Copper wound on a motor's steel teeth must never touch the steel. One of these goes into each end of the stator core; z = 0 is the core's end face.
- Core: 25 mm long, 46 mm bore; twelve slots between parallel teeth 6.5 mm wide, open from 24.5 to 34.5 mm along the tooth, with 2.5 mm mouths and R0.3 corners. One slot is centred on +X.
- Coils: one on each tooth, 26 to 33 mm from the axis; the heads build up 2.3 mm at the inside and 4.2 mm at the outside.
- Surrounding bore: 77.5 mm.
- Sensor board, at one end only: underside at z 7.5, two 2.2 × 6.5 mm tapping screws at (25.4, ±25.4) mm.
- Winding at up to 120 °C, 24 V.
- 10,000 a year.

One moulding serves both ends, so one mould makes all 10,000; the board's posts simply stand idle at the other end. PA6-GF30 stays stiff at winding temperature and takes tapping screws.

A 1.2 mm plate, 76.8 mm across, covers the core's face. Twelve liners reach 12 mm into the slots, so two parts leave a 1 mm gap in the middle of a 25 mm core. The taut wire spans it, about 1 mm clear of the steel. The liners have 0.15 mm of play a side at the root and taper from about 1.0 to 0.8 mm thick, which gives the mould its draft. Bevelled outer edges pass the slots' rounded corners. The blend at each liner's root is only R0.1, which stays 0.05 mm clear of the core's edge: R0.25 would be wider than the play, catch the edge by about 0.02 mm and hold the plate off the face.

Each tooth carries two fences, 1.2 mm thick, which keep the coil from sliding off. Their feet meet no steel, so they have a stronger R0.25 blend. They rise to z 4.5 and 5.8, just above the coil heads at about 3.5 and 5.4.

The two posts are 4.6 mm across and 7.5 mm high, with 1.8 mm holes for the screws to cut into.

CAD program (CadQuery, mm):

```python
"""Slot insulator. Covers one end of the stack and lines half of each slot; z = 0 lies on the stack."""

import cadquery as cq
from math import cos, dist, radians, sin, sqrt, tan

STOCK = 0.5  # a hole's cutter starts twice this far outside its face
SLOTS = 12
STATOR_BORE = 46
TOOTH_W, SLOT_TOP, SLOT_BOTTOM, SLOT_MOUTH = 6.5, 24.5, 34.5, 2.5
HALF_SLOT = 180 / SLOTS
LINER, LINER_LENGTH, LINER_PLAY, LINER_DRAFT = 1.05, 12, 0.15, 0.12
LINER_CORNER, LINER_BEVEL = 0.5, 0.9
ROOT_BLEND, FENCE_BLEND = 0.1, 0.25  # a liner's root stays within its play, clear of the stack's edge
END_PLATE, END_PLATE_D = 1.2, 76.8
FENCE, FENCES = 1.2, [(24.7, 8.6, 4.5), (34.3, 14, 5.8)]  # they keep the coil heads on the teeth: distance from the axis, width, height
POST_R, POST_D, POST_HEIGHT, POST_TURN, POST_HOLE = 35.9, 4.6, 7.5, 45, 1.8
POSTS = [(POST_R * cos(radians(POST_TURN)), j * POST_R * sin(radians(POST_TURN))) for j in (-1, 1)]


def turned(points):
    """The solid of revolution of (radius, z) points, about the upright axis."""
    return cq.Workplane("XZ").polyline(points).close().revolve(360, (0, 0, 0), (0, 1, 0))


def around(body, start=0):
    """Copies of the body, one for each slot."""
    return [body.rotate((0, 0, 0), (0, 0, 1), start + i * 360 / SLOTS) for i in range(SLOTS)]


def slot_corners(inset=0):
    """The corners of the stator slot that lies on +X, between two teeth with parallel flanks."""
    top, bottom, flank, half = SLOT_TOP + inset, SLOT_BOTTOM - inset, TOOTH_W / 2 + inset, radians(HALF_SLOT)
    side = [(u * cos(half) + flank * sin(half), flank * cos(half) - u * sin(half)) for u in (top, bottom)]
    return [(top / cos(half), 0), *side, (bottom / cos(half), 0), *[(x, -y) for x, y in side[::-1]]]


def rounded_slot(inset, z, corner):
    """A slot's outline at z, with its four square corners rounded."""
    wire = cq.Wire.makePolygon([cq.Vector(x, y, z) for x, y in slot_corners(inset)], close=True)
    return wire.fillet2D(corner, [v for v in wire.Vertices() if abs(v.Y) > 1])


def bevelled_slot(inset, z, bevel):
    """The points of a slot's outline at z, with its four square corners bevelled."""
    corners = slot_corners(inset)
    points = []
    for i, (x, y) in enumerate(corners):
        if abs(y) < 1:
            points.append(cq.Vector(x, y, z))
            continue
        for near in (corners[i - 1], corners[(i + 1) % len(corners)]):
            t = bevel / dist((x, y), near)
            points.append(cq.Vector(x + t * (near[0] - x), y + t * (near[1] - y), z))
    return points


def polygon_face(points):
    """The flat face between the points."""
    return cq.Face.makeFromWires(cq.Wire.makePolygon(points, close=True))


# The liner leans in toward its free end, bevels included
root = bevelled_slot(LINER_PLAY, 0, LINER_BEVEL)
tip = bevelled_slot(LINER_PLAY + LINER_DRAFT, -LINER_LENGTH, LINER_BEVEL - (2 - sqrt(2)) * LINER_DRAFT)
sides = [polygon_face([root[i - 1], root[i], tip[i], tip[i - 1]]) for i in range(len(root))]
liner = cq.Workplane(
    obj=cq.Solid.makeSolid(cq.Shell.makeShell([polygon_face(root), polygon_face(tip), *sides]))
)

wall = LINER_PLAY + LINER
opening = (
    cq.Workplane("XY", origin=(SLOT_TOP, 0, -LINER_LENGTH))
    .rect(6, SLOT_MOUTH + 0.5)
    .extrude(LINER_LENGTH + END_PLATE, taper=0.6)
)
slot_room = cq.Workplane(
    obj=cq.Solid.makeLoft(
        [
            rounded_slot(wall - LINER_DRAFT, -LINER_LENGTH, LINER_CORNER),
            rounded_slot(wall, END_PLATE, LINER_CORNER),
        ],
        True,
    )
).union(opening)

insulator = cq.Workplane("XY").circle(END_PLATE_D / 2).circle(STATOR_BORE / 2 + 0.4).extrude(END_PLATE)
for body in around(liner):
    insulator = insulator.union(body)
for u, width, height in FENCES:
    fence = (
        cq.Workplane("XY", origin=(u, 0, END_PLATE))
        .rect(FENCE, width)
        .extrude(height - END_PLATE, taper=2)
    )
    for body in around(fence, HALF_SLOT):
        insulator = insulator.union(body)
for z, blend in ((0, ROOT_BLEND), (END_PLATE, FENCE_BLEND)):  # the straight edges; the plate's round rims stay sharp
    level = cq.selectors.BoxSelector((-END_PLATE_D, -END_PLATE_D, z - 0.01), (END_PLATE_D, END_PLATE_D, z + 0.01))
    insulator = insulator.edges("%LINE").edges(level).fillet(blend)
for body in around(slot_room):
    insulator = insulator.cut(body)

# Posts for the Hall board
post_top = POST_D / 2 - (POST_HEIGHT - END_PLATE) * tan(radians(1))
post = turned([(0, END_PLATE), (POST_D / 2, END_PLATE), (post_top, POST_HEIGHT), (0, POST_HEIGHT)])
post_hole = turned(
    [
        (0, POST_HEIGHT + 2 * STOCK),
        (POST_HOLE / 2 + 0.25, POST_HEIGHT + 2 * STOCK),
        (POST_HOLE / 2 + 0.25, POST_HEIGHT),
        (POST_HOLE / 2, POST_HEIGHT - 0.25),
        (POST_HOLE / 2 - 0.05, END_PLATE),
        (0, END_PLATE),
    ]
)
for x, y in POSTS:
    insulator = insulator.union(post.translate((x, y, 0))).cut(post_hole.translate((x, y, 0)))

result = insulator
```
